If the control fails, a lug on the swinging arm of a robot runs against this part, which stands on the fixed shoulder. It must survive and stay straight.

- Seat: a blind bore 25 H7, 34 mm deep, in ductile iron.
- A polyurethane sleeve, ⌀25 inside and 20 mm long, is stretched over the part where it stands out of the seat.
- The lug strikes the sleeve square to the bore's axis. The estimated force in an overrun at full speed is 95 kN, acting 12 mm above the seat.
- It must hold in its bore without any other fastening.
- Oil, dust and spatter.
- Yearly need: 300.

Bending settles the material. 95 kN at 12 mm is 1,140 N m, and a 25 mm round has a section modulus of 1,534 mm³, so the stress at the mouth of the seat is about 740 MPa. Inside it is higher. Under such a blow the iron gives way a little at the mouth, and takes up the load over the first 9 mm at some 410 MPa. That makes the lever 16.6 mm and the bending 1,580 N m, or 1,030 MPa. Mild steel would bend, and so could 42CrMo4 as it is sold heat-treated, which at this size is only sure to yield above 750 MPa. I use 42CrMo4, hardened and tempered to 39 to 43 HRC: it yields at about 1,100 MPa and is still tough, not brittle. After an overrun, the pin's hold in its bore must be checked.

It is a plain cylinder, turned from bar and then ground to 25 s6, which is 25.035 to 25.048 mm; the model has the lower limit. In an H7 bore that leaves 0.014 to 0.048 mm of interference, which holds it without a screw. There is no shoulder or groove to raise the stress where the bending is highest.

It is 56 mm long: 34 in the seat and 22 outside, 2 more than the sleeve. A 1 mm chamfer at each end leads it into the bore and the sleeve over it.

A 4 mm hole runs along its axis, from end to end, and is drilled before hardening. The pin fills the blind bore to the bottom, and without this vent the air trapped under it could push it back out. The hole costs the pin less than 0.1% of its section modulus.

The model, in build123d:

```python
"""Stop pin."""

from build123d import *

LEAD = 0.5  # lead-in chamfer


def half_section(profile, place=Location()):
    """The face that is revolved: corners (r, z) or (r, z, fillet radius)."""
    face = Face(Wire.make_polygon([(p[0], 0, p[1]) for p in profile]))
    for r, z, radius in (p for p in profile if len(p) == 3):
        face = face.fillet_2d(radius, [face.vertices().sort_by_distance((r, 0, z))[0]])
    return face.moved(place)


def stepped(start, *steps, bore=False, lead=LEAD):
    """Corners (r, z) of a shaft or bore from z = start through steps (diameter, up to z); each edge that stands out has a lead-in."""
    out, points, z0 = -1 if bore else 1, [], start
    for k, (d, z1) in enumerate(steps):
        before, after = (not 0 <= n < len(steps) or out * (d - steps[n][0]) >= 2 * lead + 0.2 for n in (k - 1, k + 1))
        points += [(d / 2 - out * lead, z0), (d / 2, z0 + lead)] if before else [(d / 2, z0)]
        points += [(d / 2, z1 - lead), (d / 2 - out * lead, z1)] if after else [(d / 2, z1)]
        z0 = z1
    return points


def turn(outside, inside=None, mode=Mode.ADD):
    """Revolves a round part about z between its outside and its bore."""
    inside = inside or [(0, outside[0][1]), (0, outside[-1][1])]
    revolve(half_section(outside + inside[::-1]), Axis.Z, mode=mode)


STOP_D = 25
STOP_DEPTH = 34
STOP_H = 22
STOP_PRESS = 0.035
STOP_VENT = 4  # lets the air out of the blind bore
STOP_PIN = stepped(-STOP_DEPTH, (STOP_D + STOP_PRESS, STOP_H), lead=1)

with BuildPart() as pin:
    turn(STOP_PIN, stepped(-STOP_DEPTH, (STOP_VENT, STOP_H), bore=True))

result = pin.part
```
